Between neighbouring tines, the hinge lugs of our grab need a tie low down, so that their inward push spreads into the body shell instead of denting it. There are seven such bays in a grab, so 210 pieces a year.

Measured from the body's axis and the underside of its floor:

- The shell's outside radius is 470 mm.
- Tines are pitched at 51.43°. Each lug's outer face lies 165 mm from its tine's mid-plane, parallel to it, and reaches beyond radius 650.
- The tie's underside lies at height 45.
- Hinge-pin collars on the lugs reach down to height 71 and must stay clear.

In the worst drop, each lug pushes inward with 56 kN. Work in rain and scrap dust.

The space between two lugs is a wedge, so the tie is a flat wedge of S355: 84 mm wide at the shell and 223 mm at its outer edge. It is laser cut and welded along three sides. The inner edge follows the shell's curve, and 0.15 mm of fit-up gap on each welded side lets it drop in.

The plate is 15 mm thick. If it took the inward push of both lugs alone, 112 kN over 84 × 15 mm would be 89 MPa at the narrow end. Its top then lies at height 60, which leaves 11 mm under the pin collars.

It reaches about 142 mm out from the shell. That gives some 160 mm of weld along each lug. The plate's edges are square, so the weld is a fillet: with a throat of 5 mm along the top alone, 56 kN over 160 × 5 mm makes a shear of 70 MPa, which S355 carries easily. The short weld at the shell is worse off: if the plate took both pushes alone, the same throat would bear 112 kN over 84 × 5 mm, or 267 MPa, which leaves a fillet in S355 no margin. There the throat must be 10 mm, which brings it down to 133 MPa. The outer edge is left straight.

The part in CadQuery (millimetres):

```python
"""Bay plate. Between the lugs of two tines; x lies along the middle of the bay, from the body's axis; z = 0 is the plate's underside, at height 45."""

from math import cos, radians, sin
import cadquery as cq

TINES = 7
PITCH = 360 / TINES
SEAM = 0.15  # fit-up gap of a weld
SHELL_R = 470
LUG_IN = 110
LUG_T = 55
LUG_OUT = LUG_IN + LUG_T
RING_T = 15
BAY_PLATE_R = 600


def polar(centre, radius, angle):
    return centre[0] + radius * cos(radians(angle)), centre[1] + radius * sin(radians(angle))


edge = lambda r, side: polar(polar((0, 0), r, side * PITCH / 2), LUG_OUT + SEAM, side * (PITCH / 2 - 90))
plate = (
    cq.Workplane("XY")
    .polyline([edge(SHELL_R - 70, -1), edge(BAY_PLATE_R, -1), edge(BAY_PLATE_R, 1), edge(SHELL_R - 70, 1)])
    .close()
    .extrude(RING_T)
    .cut(cq.Workplane("XY").circle(SHELL_R + SEAM).extrude(RING_T))
)

result = plate
```
